- Closes the magnetic path across the top of a three-legged transformer core.
- Datum: centre of the joint plane.
- Leg ends below: the middle one is 25.4 mm wide at the datum; the outer ones are 12.7 mm wide, centred 31.75 mm to each side. All are 28.5 mm deep.
- Joint: welded at both outer sides. There each leg has a hollow of 3.3 mm radius, 1.5 mm deep, ending at the joint plane.
- Four guide tabs of the coil former rise 5.5 mm above the joint, with inner faces 14.65 mm in front of and behind the datum.
- Flux: 1.4 T at 50 Hz in the middle leg, dividing equally to both sides.
- 50,000 a year, varnished after welding.

Half the middle leg's flux goes each way, so the bar needs half that leg's width: 12.7 mm. Its length of 76.2 mm covers the outer legs fully. Alternating flux calls for thin sheet, here laminations of 0.5 mm M400-50A, stamped and interlocked so that the bar is handled as one piece.

The 28.5 mm depth leaves 0.4 mm to the guide tabs front and rear, so the bar drops straight onto the legs. Each lower end carries the other half of the round weld notch, which keeps the seam inside the outline.

The top has a groove 6 mm wide and 7 mm deep at mid-length. It sits where the flux divides: 3 mm from the centre only about a quarter of each side's flux runs along the bar, while 45 % of its height remains. The 5.8 mm holes lie in the end corners, where the diagonal section is longest.

The part in CadQuery (millimetres):

```python
"""I stack."""

import cadquery as cq

LEG = 12.7
STACK = 28.5
CORE_W = 6 * LEG
CORE_HOLE, CORE_R = 5.8, 0.5
GROOVE_W, GROOVE_DEEP = 6, 7
NOTCH_R, NOTCH_DEEP = 3.3, 1.5  # takes the weld between E and I


def core_cuts(hole_y, seam_y):
    """Corner holes and weld notches of a lamination."""
    holes = (
        cq.Workplane("XZ", origin=(0, 0, hole_y))
        .rarray(CORE_W - LEG, 1, 2, 1)
        .circle(CORE_HOLE / 2)
        .extrude(STACK / 2, both=True)
    )
    notches = (
        cq.Workplane("XZ", origin=(0, 0, seam_y))
        .rarray(CORE_W + 2 * (NOTCH_R - NOTCH_DEEP), 1, 2, 1)
        .circle(NOTCH_R)
        .extrude(STACK / 2, both=True)
    )
    return holes.union(notches)


groove = (
    cq.Workplane("XZ", origin=(0, 0, LEG))
    .slot2D(2 * GROOVE_DEEP, GROOVE_W, 90)
    .extrude(STACK / 2, both=True)
)

stack = (
    cq.Workplane("XY")
    .box(CORE_W, STACK, LEG, centered=(True, True, False))
    .edges("|Y and >Z")
    .fillet(CORE_R)
    .cut(groove)
    .cut(core_cuts(LEG / 2, 0))
)

result = stack
```
